We need the rear wall of a sheet-steel drawer, 3,000 a year. It closes a U-shaped box and holds it square. When the drawer is shut at 0.5 m/s, up to 22.7 kg of loose contents slide against it.

All sizes are from the drawer's front plane (y back), its centre (x) and the unit's lower edge (z). The box is 1 mm steel, 405 mm wide outside, and ends at y 368. Its floor's underside is at z 5. Its sides end in outward rims between z 209 and 210. Bends have an inside radius of 1 mm.

The slides' faces are at x ±204.5, and their rearmost raised seats on the box end at y 348. Behind, keep everything ahead of y 385. The inside must stay smooth and at least 360 mm deep. It is joined to the box before painting.

The contents' 0.5 x 22.7 x 0.5² = 2.8 J push the wall away from the box, so it needs a joint on three sides. I fold flanges 16 mm deep that lap the box from outside: one under the floor and one up each side. They are spot welded with both faces open to the electrodes, and they leave the inside smooth.

In 1 mm DC01 the side flanges reach x ±203.5, 1 mm short of the slides, and they start 6 mm behind the last seats. They run almost the full height and so close the corners. They stop short of the box's rims to clear the bends there.

The wall's front face is at y 369, 1 mm behind the box's edge, which keeps that edge out of the bend radius. The top folds rearward to y 381.5, which stiffens the free edge and turns it away from hands. The gaps between neighbouring flanges are left open for folding, and the blank is laser cut.

CAD program (FreeCAD, mm):

```python
"""Back wall. Laps under the floor and outside the sides of the box

Here y = 0 is the wall's rear face, 370 mm behind the drawer's front plane.
"""

import math

import FreeCAD as App
import Part
from FreeCAD import Vector

BOX_T = 1
BOX_W = 405
BOX_TOP = 210
BOX_RIM = 12.5
BOX_Z = 5  # room for the loaded floor to sag
LAP, CORNER_GAP = 16, 0.5  # the end walls' spot-weld flanges

t = BOX_T
length = BOX_W - 2 * t


def point(y, z):
    return Vector(-length / 2, y, z)


def line(a, b):
    return Part.LineSegment(point(*a), point(*b)).toShape()


def arc(a, middle, b):
    return Part.Arc(point(*a), point(*middle), point(*b)).toShape()


# the inside radius of each bend is one thickness
k = t * math.sqrt(0.5)
bottom_y, bottom_z = -2 * t, BOX_Z + t  # bend centres
top_y, top_z = t, BOX_TOP - 2 * t
profile = Part.Wire(
    [
        line((-LAP, BOX_Z - t), (bottom_y, BOX_Z - t)),
        arc(
            (bottom_y, BOX_Z - t),
            (bottom_y + 2 * k, bottom_z - 2 * k),
            (0, bottom_z),
        ),
        line((0, bottom_z), (0, top_z)),
        arc((0, top_z), (top_y - k, top_z + k), (top_y, BOX_TOP - t)),
        line((top_y, BOX_TOP - t), (BOX_RIM - t, BOX_TOP - t)),
        line((BOX_RIM - t, BOX_TOP - t), (BOX_RIM - t, BOX_TOP)),
        line((BOX_RIM - t, BOX_TOP), (top_y, BOX_TOP)),
        arc((top_y, BOX_TOP), (top_y - 2 * k, top_z + 2 * k), (-t, top_z)),
        line((-t, top_z), (-t, bottom_z)),
        arc((-t, bottom_z), (bottom_y + k, bottom_z - k), (bottom_y, BOX_Z)),
        line((bottom_y, BOX_Z), (-LAP, BOX_Z)),
        line((-LAP, BOX_Z), (-LAP, BOX_Z - t)),
    ]
)
wall = Part.Face(profile).extrude(Vector(length, 0, 0))

low = BOX_Z + t + CORNER_GAP
height = BOX_TOP - 2 * t - CORNER_GAP - low


def rounded_box(width, depth, radius):
    """Box from the front of the flanges, its upright rear edges rounded"""
    box = Part.makeBox(width, depth, height, Vector(-width / 2, -LAP, low))
    edges = [
        e
        for e in box.Edges
        if e.BoundBox.ZLength > height / 2 and e.BoundBox.YMin > -LAP / 2
    ]
    return box.makeFillet(radius, edges)


inside = rounded_box(BOX_W, LAP - t, t)
flanges = rounded_box(BOX_W + 2 * t, LAP, 2 * t).cut(inside)

result = wall.fuse(flanges).removeSplitter()
Part.show(result)
```
